Three heating rods stand side by side in a 230 V heater, and each pole needs a bar joining its three tabs to one lead. One design for both poles: 40,000 a year.

Datum: the middle rod's axis, x across the rods, y along the airflow. The tabs are nickel, 0.4 mm thick in x and 2.8 mm wide in y, centred at x -15.05, 1.45 and 17.95, y 5.8. They stand 1 mm above the flat ends of plastic collars on which the bar rests. Each collar reaches y ±10.9, with an opening to y ±8.2. The other pole's tabs lie point-symmetrically about the datum; keep 4 mm between the poles.

A 0.75 mm² lead arrives at x 29.45, y 8.0. The surrounding tray ends at x ±33.8.

The joints run hot beside tiles at 190 °C. The current is 2.1 A, about 11 A for seconds when cold.

I weld every joint by laser, so I chose nickel 200, the same metal as the tabs. Brass would release zinc in the weld and leave pores. The bar is a flat stamping, 0.4 mm thick.

Its main strip is 3 mm wide and lies at y 8 to 11, where the collar walls carry it. The section of 3 × 0.4 = 1.2 mm² carries 2.1 / 1.2 = 1.8 A/mm², and about 9 A/mm² for the few seconds from cold.

Three forks, 2.6 mm wide, reach inward from the strip to the tabs. Their 0.5 mm slots leave 0.05 mm on each side of a 0.4 mm tab, close enough to weld without filler. The forks end at y 4.2, so with the second bar turned half round, the poles are 8.4 mm apart.

The strip runs on to a 6 x 6 mm pad with a 2 mm eye, in which the lead's strands are hooked before welding.

The part in build123d (millimetres):

```python
"""Bus bar. The origin is the centre of the middle tab, at x 1.45, y 5.8 from the middle rod's axis."""

from build123d import *

LENGTH = 160
WALL = 2.5
PLAY = 0.2
TUBE_XS = (-16.5, 0, 16.5)
TAB_W = 2.8
BUS_T = 0.4
BUS_W = 3
BUS_Y = 2.2
BUS_EYE_X = 28
FORK_W = 2.6
FORK_GAP = 0.5
CORNER_R, EYE_D = 0.5, 2  # of stamped pieces
CUT = Mode.SUBTRACT


def pad(size, start, end, at=((0, 0),), draft=0, r=0, root=0, axis="z", mode=Mode.ADD):
    """Bosses or pockets along z or y, narrowing by their draft from start to end. size: a diameter, two sides or a sketch; root: the fillet round the foot."""
    with BuildPart() as one:
        with BuildSketch():
            if isinstance(size, Sketch):
                add(size)
            elif isinstance(size, tuple):
                RectangleRounded(*size, r) if r else Rectangle(*size)
            else:
                Circle(size / 2)
        extrude(amount=abs(end - start), taper=draft)
        if root:
            Box(LENGTH, LENGTH, WALL, align=(Align.CENTER, Align.CENTER, Align.MAX))
            fillet(one.faces().filter_by(Plane.XY).sort_by(Axis.Z)[1].inner_wires().edges(), root)
            split(bisect_by=Plane.XY)
    way = end - start
    planes = [Plane((u, v, start), (1, 0, 0), (0, 0, way)) if axis == "z" else Plane((u, start, v), (1, 0, 0), (0, way, 0)) for u, v in at]
    add([plane * one.part for plane in planes], mode=mode)


def blank(outline, thickness):
    with BuildSketch() as flat:
        Polygon(*outline, align=None)
        fillet(flat.vertices(), CORNER_R)
    extrude(flat.sketch, thickness, dir=(0, 0, 1))


def bus_bar_outline():
    half, tip, eye, y = FORK_W / 2, -TAB_W / 2 - PLAY, BUS_EYE_X, BUS_Y
    forks = [p for x in TUBE_XS for p in ((x - half, BUS_Y), (x - half, tip), (x + half, tip), (x + half, BUS_Y))]
    tail = [(eye - BUS_W, y), (eye - BUS_W, y - BUS_W), (eye + BUS_W, y - BUS_W), (eye + BUS_W, y + BUS_W)]
    return forks[1:] + tail + [(TUBE_XS[0] - half, y + BUS_W)]


with BuildPart() as bar:
    blank(bus_bar_outline(), BUS_T)
    pad((FORK_GAP, 2 * BUS_Y), 0, BUS_T, [(x, 0) for x in TUBE_XS], r=0.15, mode=CUT)
    pad(EYE_D, 0, BUS_T, [(BUS_EYE_X, BUS_Y)], mode=CUT)

result = bar.part
```
